- Holds and cools a 40 W LED in sea water, at 6 N/mm².
- Datum: the lamp's front face; distances run backward.
- Window: sapphire, 42 mm across, from 2 to 10 mm, sealed by a 36 x 2 mm O-ring behind it. A ring with an M45 x 1.5 thread, ending at 42 mm, holds it; ahead of its thread it is 42.2 mm inside.
- LED module: 30 mm across, two M3 screws 23 mm apart, wires coming up through a hole 11 mm off centre, at right angles to the screws' line.
- A thermal switch, 5 x 2.6 x 13 mm, has to feel the LED's heat.
- Clamp: 20 mm long with a 36.1 mm bore, centred at 60 or 78 mm. The centre lamp has none: the tilt head's plate, with the same bore, holds its tail from 92 mm to the end.
- The cable fitting is M10 x 1, in the back.
- 60 a year, three a vehicle: 40 grey ones for the clamps and 20 black ones for the tilt head.

Heat decides this one. The LED sits on solid metal, 36 mm deep, that leads straight back to a tail washed by the sea. Over the 26 mm to where the tail begins, 40 W through a 42 mm bar of 6061 cost about 5 K. Stainless steel conducts a tenth as well.

The sea presses the window down with 8.3 kN. It rests on a land between 32 and 36 mm, which bears 39 N/mm². Outside that land a 1.6 mm deep step takes the O-ring. The LED's pocket is 31 mm wide and 10 mm deep.

The tail is 36 mm across and plain from 46 to 110 mm, so the clamp fits at either place, and the tilt head's plate at the end. A 9 mm bore comes up from the cable's thread and ends under the solid part, where the thermal switch is glued. From there a slanted 4 mm hole takes the wires to the module.

All but the small holes is turned: tail first, then the head while held on it. It is anodised.

The model, in build123d:

```python
"""Light body."""

import math
from build123d import *

PORT_D = 10
LIGHT_L = 110
LIGHT_TAIL_D = 36
LIGHT_BEZEL_L = 42
LIGHT_PORT_D = 42
PANE_T, BEZEL_LIP = 8, 2
UP = (0, 0, 1)


def polar(r, degrees):
    return r * math.cos(math.radians(degrees)), r * math.sin(math.radians(degrees))


def on(point, way=UP):
    """A place on a face, with its z pointing out of the face."""
    return Location(Plane(origin=point, z_dir=way))


def circle_of(pcd, count, z, way=UP, start=0):
    """Places on a bolt circle."""
    return [on((*polar(pcd / 2, start + k * 360 / count), z), way) for k in range(count)]


def drill(d, depth, *places):
    with Locations(*places):
        Cylinder(d / 2, depth, align=(Align.CENTER, Align.CENTER, Align.MAX), mode=Mode.SUBTRACT)


def section(*rows):
    """Half the section of a turned piece: rows of (diameter, z), with a chamfer as a third size."""
    corners, points = [Vector(row[0] / 2, 0, row[1]) for row in rows], []
    for k, (row, corner) in enumerate(zip(rows, corners)):
        beside = (corners[k - 1], corners[(k + 1) % len(rows)])
        points += [corner + (other - corner).normalized() * row[2] for other in beside] if len(row) > 2 else [corner]
    return Face(Wire.make_polygon(points))


def pane_seat(port, thread, back):
    """Rows from a body's shoulder over its thread to the rebate of the pane's O-ring; z = 0 on the bezel's face."""
    face = -BEZEL_LIP - PANE_T
    return (thread - 3, back), (thread - 3, back + 3), (thread, back + 3, 1), (thread, back + 15, 1), (port, back + 15), (port, face - 1.6), (port - 6, face - 1.6), (port - 6, face)


LED_Z, LED_HOLES, LED_WAY, LED_BORE_END = -20, 23, (4, 11, 3), -56  # the wires' way by its diameter and how far off the axis its ends lie

with BuildPart() as body:
    revolve(section((PORT_D, -LIGHT_L), (LIGHT_TAIL_D, -LIGHT_L, 0.8), (LIGHT_TAIL_D, -LIGHT_BEZEL_L - 4), *pane_seat(LIGHT_PORT_D, 45, -LIGHT_BEZEL_L),
                    (31, -BEZEL_LIP - PANE_T, 0.5), (31, LED_Z), (0, LED_Z), (0, LED_BORE_END), (9, LED_BORE_END), (9, 16 - LIGHT_L), (PORT_D, 16 - LIGHT_L)), Axis.Z)
    drill(3, 9, *circle_of(LED_HOLES, 2, LED_Z))
    slant = Vector(0, LED_WAY[1] - LED_WAY[2], LED_Z - LED_BORE_END + 1)  # from the bore to the module's wire hole; the LED sits on solid metal
    drill(LED_WAY[0], slant.length + 2, on(Vector(0, LED_WAY[1], LED_Z) + slant.normalized(), slant))

result = body.part
```
